- The visible skin of a ring tray's frame: outside, rim, inside, and the margin of the underside. Soft, matt and black.
- Datum: table at z = 0, tray centre at x = y = 0.
- Frame: 224 x 144 mm outside, from z = 1 to 30.5 mm. Walls 4 mm thick with R1 long edges; inside floor at z = 3 mm. The long walls' ends stand 0.5 mm back from the short walls' faces. The walls stand on a 2 mm base, whose square edges are 0.5 mm back from the walls' faces all round.
- Liners inside have their backs at x = ±107.5 and y = ±67.5 mm, and hide everything below z = 28 mm.
- A sheet of 221 x 141 mm, with its top at z = 0.5 mm, hides what lies under the base.
- Another tray stands on the rim with 20 N, so there may be no lumps there.
- Edges in sight must not fray. An overlap may show on the rear face only.
- 30,000 a year, fitted by hand.

Cloth bends one way at a time, so the skin is a single band of 0.5 mm polyester velvet, wound round the frame and then folded over its edges. A laser cuts the flat blank and seals the polyester, which keeps the visible edges from fraying.

The end laps the start by 13.5 mm on the rear wall. The lap takes up stretch and tolerance, and stands 0.55 mm proud.

The upper flaps cross the rim and run down to the floor. The lower ones turn under the base, to 15 mm in from the tray's outer face, where the sheet hides their ends.

At the corners the flaps are mitred and butt within 0.1 mm. Lapped there, the velvet would be 1 mm thick and lift the tray above. Each flap runs on by 0.9 mm over the rounded corner, so that two of these ears close each tip in a seam instead of a tuck.

The model, in CadQuery:

```python
"""Frame cover. One band round the walls, folded over the rim, down the inside and under the base."""

import cadquery as cq

LENGTH, WIDTH, HEIGHT = 225, 145, 31
VELVET = 0.5
SEAM = 0.1  # between heat-sealed edges of velvet that meet; the pile closes it
WALL = 4
EDGE_R = 1
BASE = 2
TURN_UNDER = 15  # of the frame cover under the base
LAP, LAP_STEP = 15, VELVET + 0.05  # its end is glued over its start on the rear wall, and takes up the cloth's stretch
EAR = 0.9  # each flap runs on over half of the round corner; the two close the tip in a seam, not a tuck
UNDERSIDE = 0.5
SHELL_Z = UNDERSIDE + VELVET
SHELL_H = HEIGHT - VELVET - SHELL_Z
FLOOR_Z = SHELL_Z + BASE
RIM = WALL + 2 * VELVET
CORNER_R = EDGE_R + VELVET
FACE_H = SHELL_H - 2 * EDGE_R  # between the rounded edges


def band_profile():
    """The velvet round a wall, from under the base to the floor inside; 0 is the tray's outer face."""
    return (
        cq.Workplane("YZ")
        .moveTo(-TURN_UNDER, UNDERSIDE)
        .hLineTo(-CORNER_R).tangentArcPoint((CORNER_R, CORNER_R))
        .vLineTo(HEIGHT - CORNER_R).tangentArcPoint((-CORNER_R, CORNER_R))
        .hLineTo(CORNER_R - RIM).tangentArcPoint((-CORNER_R, -CORNER_R))
        .vLineTo(FLOOR_Z)
        .hLine(VELVET)
        .vLineTo(HEIGHT - CORNER_R).tangentArcPoint((EDGE_R, EDGE_R))
        .hLineTo(-CORNER_R).tangentArcPoint((EDGE_R, -EDGE_R))
        .vLineTo(SHELL_Z + EDGE_R).tangentArcPoint((-EDGE_R, -EDGE_R))
        .hLineTo(-TURN_UNDER)
        .close()
    )


def girth_profile():
    """The velvet round the shell, from the rear left corner and round it again into the lap."""
    x, y = LENGTH / 2, WIDTH / 2
    lap_y = y + LAP_STEP
    return (
        cq.Workplane("XY", origin=(0, 0, SHELL_Z + EDGE_R))
        .moveTo(CORNER_R - x, y)
        .hLineTo(x - CORNER_R).tangentArcPoint((CORNER_R, -CORNER_R))
        .vLineTo(CORNER_R - y).tangentArcPoint((-CORNER_R, -CORNER_R))
        .hLineTo(CORNER_R - x).tangentArcPoint((-CORNER_R, CORNER_R))
        .vLineTo(lap_y - CORNER_R).tangentArcPoint((CORNER_R, CORNER_R))
        .hLineTo(LAP - x)
        .vLine(-VELVET)
        .hLineTo(CORNER_R - x).tangentArcPoint((-EDGE_R, -EDGE_R))
        .vLineTo(CORNER_R - y).tangentArcPoint((EDGE_R, -EDGE_R))
        .hLineTo(x - CORNER_R).tangentArcPoint((EDGE_R, EDGE_R))
        .vLineTo(y - CORNER_R).tangentArcPoint((-EDGE_R, EDGE_R))
        .hLineTo(CORNER_R - x)
        .close()
    )


def band_side(length):
    """The frame cover along one wall, mitred at both ends right out over the corner tips."""
    side = band_profile().extrude(length / 2 - CORNER_R + EAR, both=True)
    # the outer face belongs to the girth
    face = (
        cq.Workplane("YZ", origin=(0, 0, SHELL_Z + SHELL_H / 2))
        .rect(RIM, FACE_H)
        .extrude(length / 2, both=True)
    )
    half, depth = (length - SEAM) / 2, TURN_UNDER + 1
    mitre = (
        cq.Workplane("XY")
        .polyline([(-half, 0), (depth - half, -depth), (half - depth, -depth), (half, 0)])
        .close()
        .extrude(HEIGHT)
    )
    return side.cut(face).intersect(mitre)


cover = girth_profile().extrude(FACE_H)

long_side = band_side(LENGTH).translate((0, WIDTH / 2, 0))
for angle in (0, 180):
    cover = cover.union(long_side.rotate((0, 0, 0), (0, 0, 1), angle))

short_side = band_side(WIDTH).translate((0, LENGTH / 2, 0))
for angle in (-90, 90):
    cover = cover.union(short_side.rotate((0, 0, 0), (0, 0, 1), angle))

result = cover
```
